Operators read a vacuum pump's oil through an upright oblong glass in the end of its aluminium case. This part holds the glass in.
- Glass: 78 × 24 × 4 mm with round ends, its front flush with the floor of a recess.
- Recess for this part: 116.6 × 32.6 mm with round ends, 6 mm deep. Nothing may stand out of it.
- Two M4 threads in the recess floor, 48 mm either side of the centre on the long axis.
- Behind the glass an O-ring, squeezed by 0.5 mm, pushes it outward with roughly 330 N. At least 0.3 mm of that squeeze must remain. Pressure in the case, up to 0.3 bar, adds about 40 N.
- Visible opening at least 55 × 10 mm.
- Oil splashes, wiping and 75 °C. One per pump, 600 a year.

Stiffness sets the thickness. The two long sides, each 10 mm wide, span 96 mm between the screws under 370 N. In 5 mm steel they bow about 0.1 mm, which leaves 0.4 mm of squeeze. In 3 mm they would bow about 0.25 mm, even though the O-ring pushes less as it opens, and the 0.25 mm of squeeze left would be too little.

So it is a flat 5 mm plate of S235, laser-cut and painted. The outline is 116 × 32 mm with round ends, which drops into the recess with 0.3 mm all round and stays 1 mm below the surface.

The opening is 64 × 12 mm. It shows more than the required height of oil and still covers the glass by 7 mm at the ends and 6 mm at the sides. The M4 holes are countersunk to 9 mm, so the heads are flush. The plate seats on the recess floor, metal to metal, and only the O-ring and the case's pressure load the glass.

CAD program (FreeCAD, mm):

```python
"""Window frame."""

import FreeCAD as App
import Part
from FreeCAD import Vector

CLEAR = {3: 3.4, 4: 4.5, 5: 5.5, 6: 6.6, 8: 9}
FRAME = (116, 32)
SIGHT = (64, 12)
FRAME_T = 5
FRAME_SCREWS = (-48, 48)
FRAME_SINK = 9


def slot(length, width, thickness):
    r = width / 2
    x = length / 2 - r
    outline = Part.Wire([
        Part.LineSegment(Vector(-x, -r, 0), Vector(x, -r, 0)).toShape(),
        Part.Arc(Vector(x, -r, 0), Vector(x + r, 0, 0), Vector(x, r, 0)).toShape(),
        Part.LineSegment(Vector(x, r, 0), Vector(-x, r, 0)).toShape(),
        Part.Arc(Vector(-x, r, 0), Vector(-x - r, 0, 0), Vector(-x, -r, 0)).toShape(),
    ])
    return Part.Face(outline).extrude(Vector(0, 0, thickness))


def oval(size, thickness, opening=None):
    plate = slot(*size, thickness)
    if opening:
        plate = plate.cut(slot(*opening, thickness))
    return plate


frame = oval(FRAME, FRAME_T, SIGHT)

hole_r = CLEAR[4] / 2
sink_r = FRAME_SINK / 2
sink_z = FRAME_T - (sink_r - hole_r)  # 90 degree countersink
for x in FRAME_SCREWS:
    drill = Part.makeCylinder(hole_r, sink_z, Vector(x, 0, 0))
    sink = Part.makeCone(hole_r, sink_r, FRAME_T - sink_z, Vector(x, 0, sink_z))
    frame = frame.cut(drill.fuse(sink))

result = frame
Part.show(result)
```
